Please design the anticlockwise propeller (seen from above) for a 20 g indoor quadcopter with four rotors. Each craft has two of this hand, 400,000 a year.

Heights are from the top of the motor's cap, on the shaft axis. The plain 0.8 mm steel shaft ends 4.5 mm up and comes through a 4.6 mm hole in the cap. Neighbouring shafts are 54.4 mm away. Guard parts come within 26 mm of the axis, and a guard's stalk passes under the tips, 1.2 mm up at 22.5 mm radius.

Each rotor must lift 0.049 N in hover and at least 0.075 N flat out. The motor gives 0.3 mN m steadily and 0.5 mN m in bursts; expect 17,000 to 25,000 rpm. The propeller is pushed on by hand and must hold by itself. Our presses do not reliably fill broad sections under 0.7 mm.

With 26 mm to the guards, a 45 mm propeller leaves 3.5 mm at the tips. Hover then needs air at about 3.6 m/s through the disc. A pitch near 24 mm over the outer blade advances 6.8 m/s at 17,000 rpm, which leaves the blade a working angle.

I mould it in PP, which bends when it hits something. The two blades are 6 mm wide at most. At their thickest they keep 0.75 mm or more out to 19 mm radius, because of the filling limit, and thin to 0.55 mm at the tip. At 23,400 rpm each pulls on its root with about 4 N over some 3 mm², under 2 MPa.

The hub starts 0.3 mm above the cap and is 3.8 mm across at its foot, so it also clears the hole. Its bore is 4.2 mm deep, with three flats on a 0.72 mm circle. They bite the shaft, and the material yields into the corners between them, which spares the hub. The core pin must be ground to 0.01 mm. A 0.5 mm vent runs out at the top.

The model, in CadQuery:

```python
"""Propeller A, drawn from the hub's underside, which lies 0.3 mm above the top of the motor's cap.

HUB_Z and MOTOR_Z are heights above the ground that the craft stands on.
"""

import math
import cadquery as cq

LEAD_IN = 0.3
FOOT_H = 1
FOOT_FLANGE_T = 0.7
MOTOR_Z = FOOT_H + FOOT_FLANGE_T
MOTOR_L = 15
SHAFT_D = 0.8
SHAFT_OUT = 5.4
HUB_Z = 17.9
HUB_D, HUB_FOOT_D, HUB_BAND, HUB_H, HUB_TIP_D = 4, 3.8, (2.9, 5.2), 6.5, 1.6
HUB_GRIP, HUB_RELIEF_D, HUB_VENT_D = 0.08, 1, 0.5  # the bore's three flats come from a pin ground to 0.01
PROP_D, BLADE_Z = 45, 4.1
BLADE_ROWS = [(1, 3.1, 30, 1), (3, 3.6, 28.5, 0.95), (5, 4.2, 26.5, 0.9), (7, 4.9, 24, 0.85), (9, 5.5, 21.5, 0.82), (11, 5.9, 19, 0.8), (13, 6, 16.5, 0.78),
              (15, 5.9, 14.5, 0.76), (17, 5.5, 13, 0.75), (19, 4.7, 11.5, 0.75), (20.6, 3.7, 11, 0.72), (21.8, 2.4, 10.5, 0.68), (PROP_D / 2, 0.8, 10, 0.55)]
BLADE_CAMBER, BLADE_TAIL = 0.05, 0.22  # a share of the chord; the trailing edge's land
AEROFOIL = [(0.015, 0.42), (0.06, 0.74), (0.16, 0.95), (0.35, 1), (0.65, 1), (0.87, 0.76)]
HUB_BORE_L = MOTOR_Z + MOTOR_L + SHAFT_OUT - HUB_Z


def camber_point(row, y, lift=0):
    """A point across a blade's station, lift above its camber line; the leading edge is at +y."""
    _, width, pitch, _ = row
    return y, BLADE_Z + lift + y * math.tan(math.radians(pitch)) + BLADE_CAMBER * width * (0.5 - (2 * y / width) ** 2)


def blade():
    """One twisted, cambered blade along +X, for an anticlockwise rotor: round at the nose, fine at the tail."""
    sections = []
    for row in BLADE_ROWS:
        radius, width, _, thick = row
        stations = [*((share, depth * thick) for share, depth in AEROFOIL), (1, BLADE_TAIL)]
        back, face = ([camber_point(row, width * (0.5 - share), way * depth / 2) for share, depth in stations] for way in (1, -1))
        steps = [math.sqrt(share) for share, _ in stations]
        section = (
            cq.Workplane("YZ", origin=(radius, 0, 0))
            .spline(
                [*reversed(back), camber_point(row, width / 2), *face],
                parameters=[*(1 - t for t in reversed(steps)), 1, *(1 + t for t in steps)],
            )
            .close()
        )
        sections.append(section.val())
    return cq.Workplane(obj=cq.Solid.makeLoft(sections))


def hub_bore():
    """Seat for the motor's shaft. It bites into three flats, which yield into the corners between them and so spare the hub.
    There is a lead-in below; above, the shaft stops against the step to the vent."""
    flat = (SHAFT_D - HUB_GRIP) / 2
    relief = cq.Workplane("XY").circle(HUB_RELIEF_D / 2).extrude(HUB_BORE_L)
    lead_in = cq.Workplane(obj=cq.Solid.makeCone(flat + LEAD_IN, flat - 0.05, LEAD_IN + 0.05))
    vent = cq.Workplane("XY").circle(HUB_VENT_D / 2).extrude(HUB_H)
    return (
        cq.Workplane("XY")
        .polygon(3, 4 * flat)
        .extrude(HUB_BORE_L)
        .intersect(relief)
        .union(lead_in)
        .union(vent)
    )


def propeller_skin():
    hub = (
        cq.Workplane("XZ")
        .moveTo(0, 0)
        .lineTo(HUB_FOOT_D / 2, 0)
        .lineTo(HUB_D / 2, HUB_BAND[0])
        .lineTo(HUB_D / 2, HUB_BAND[1])
        .tangentArcPoint((HUB_TIP_D / 2, HUB_H), relative=False)
        .lineTo(0, HUB_H)
        .close()
        .revolve(360, (0, 0, 0), (0, 1, 0))
    )
    first = blade()
    return hub.union(first).union(first.rotate((0, 0, 0), (0, 0, 1), 180))


result = propeller_skin().cut(hub_bore())
```
